- Holds one splayed landing leg under a spraying drone's frame. 400 a year.
- Datum: on the frame plate's underside, below the middle of a rotor arm's root; x outward along the arm, seen from above.
- Four M5 screws come down at (±13, ±15.5), ending 11 mm below the plate. Two 3 mm pins stand 4 mm out at (14.5, -6) and (-14.5, 6).
- Leg: carbon tube, 25 mm outside. It leans outward 17.5 degrees from upright, towards a heading 20 degrees anticlockwise from x. Its axis meets the plate 2.5 mm inboard of the datum.
- Along that axis the tube's top is 35 mm down, and an M4 cross hole is 70 mm down, turned 9.5 degrees anticlockwise from the plane of the lean.
- Hard landing: 200 N upward at the foot, 524 mm down the leg.
- Mud, water, crop chemicals.

The leg's lean puts the foot 155 mm outboard of the datum, so a 200 N landing brings 31 N m to the plate. I turn the mount from 6061-T6 bar on the leg's axis, then mill its top off at 17.5 degrees. The slope of that one face sets the splay, with no bending or welding to hold true.

The head is 54 mm across, enough to surround all four screws. They go into M5 threads 12.5 mm deep, so no nuts are needed below. Two 3.1 mm holes take the pins and fix the leg's heading.

Below the head a cone runs down to a 31 mm socket. Its 25.2 mm bore holds the tube for 50 mm, and the tube's end stands on a step, so landing loads don't hang on the cross bolt. At that step, 200 N x 0.147 m = 29 N m over 1,648 mm3 gives 18 MPa. The M4 cross bolt keeps the leg from dropping or turning.

CAD program (FreeCAD, mm):

```python
"""Right leg mount. The origin is where the leg's axis meets the frame plate; z runs up that axis, and the leg leans out toward +x."""

import math
import FreeCAD as App
import Part
from FreeCAD import Vector


def sin(angle):
    return math.sin(math.radians(angle))


def cos(angle):
    return math.cos(math.radians(angle))


def corners(x, y):
    return [(x, y), (-x, y), (-x, -y), (x, -y)]


LEAD_IN = 0.5
CLEAR = {3: 3.4, 4: 4.5, 5: 5.5}  # clearance holes
ROOT_BOLTS = corners(13, 15.5)
ROOT_PINS = [(14.5, 6), (-14.5, -6)]
PIN_HOLE = 3.1
LEG_D = 25
LEG_SPLAY, LEG_SWING = 17.5, 10  # from upright; toward nose or tail, seen from above
LEG_TWIST = math.degrees(math.atan(sin(LEG_SWING) / cos(LEG_SWING) * cos(LEG_SPLAY)))
LEG_SHIFT = 2.5  # inboard, so that the bolts stand in the middle of the mount's head
MOUNT_HEAD_D, MOUNT_HEAD_L, MOUNT_CONE_L, MOUNT_D, MOUNT_L, MOUNT_WAY = 54, 16, 30, 31, 85, 22
MOUNT_FLOOR, MOUNT_BOLT, MOUNT_TAP_L, MOUNT_PIN_L = 35, 70, 12.5, 5
MOUNT_RISE = 9  # of the blank over the middle of its sloping face
LEG_FIT = 0.2
DOWN = Vector(0, 0, -1)
MOUNT_TURN = 30 - LEG_SWING  # of the root's bolts against the leg's lean
MOUNT_OUTSIDE = [(-MOUNT_L, MOUNT_D - 2), (-MOUNT_L + 1, MOUNT_D), (-MOUNT_CONE_L, MOUNT_D), (-MOUNT_HEAD_L, MOUNT_HEAD_D), (MOUNT_RISE, MOUNT_HEAD_D)]
MOUNT_INSIDE = [(-MOUNT_L, LEG_D + LEG_FIT + 2 * LEAD_IN), (-MOUNT_L + LEAD_IN, LEG_D + LEG_FIT), (-MOUNT_FLOOR, LEG_D + LEG_FIT), (-MOUNT_FLOOR, MOUNT_WAY), (MOUNT_RISE, MOUNT_WAY)]


def turned(outside, inside):
    """The solid between two half sections, each of (along the axis, diameter)."""
    points = [Vector(d / 2, 0, a) for a, d in [*outside, *reversed(inside)]]
    section = Part.Face(Part.makePolygon(points + points[:1]))
    return section.revolve(Vector(0, 0, 0), Vector(0, 0, 1), 360)


MOUNT_FACE = App.Placement(Vector(0, 0, 0), App.Rotation(Vector(0, 1, 0), LEG_SPLAY)) * App.Placement(
    Vector(LEG_SHIFT, 0, 0), App.Rotation(Vector(0, 0, 1), MOUNT_TURN)
)  # under the root, square to its bolts


def make_left_leg_mount():
    mount = turned(MOUNT_OUTSIDE, MOUNT_INSIDE)
    size = 2 * MOUNT_HEAD_D
    above = Part.makeBox(size, size, size, Vector(-size / 2, -size / 2, 0))
    mount = mount.cut(above.transformed(MOUNT_FACE.toMatrix()))

    holes = []
    for x, y in ROOT_BOLTS:
        holes.append(Part.makeCylinder(5 / 2, MOUNT_TAP_L, Vector(x, y, 0), DOWN))
        holes.append(Part.makeCylinder(4.2 / 2, MOUNT_TAP_L + 2, Vector(x, y, 0), DOWN))
    for x, y in ROOT_PINS:
        holes.append(Part.makeCylinder(PIN_HOLE / 2, MOUNT_PIN_L, Vector(x, y, 0), DOWN))
    for hole in holes:
        mount = mount.cut(hole.transformed(MOUNT_FACE.toMatrix()))

    along = Vector(cos(LEG_TWIST), -sin(LEG_TWIST), 0)
    start = Vector(0, 0, -MOUNT_BOLT) - along * (MOUNT_HEAD_D / 2)
    return mount.cut(Part.makeCylinder(CLEAR[4] / 2, MOUNT_HEAD_D, start, along))


result = make_left_leg_mount().mirror(Vector(0, 0, 0), Vector(0, 1, 0))
Part.show(result)
```
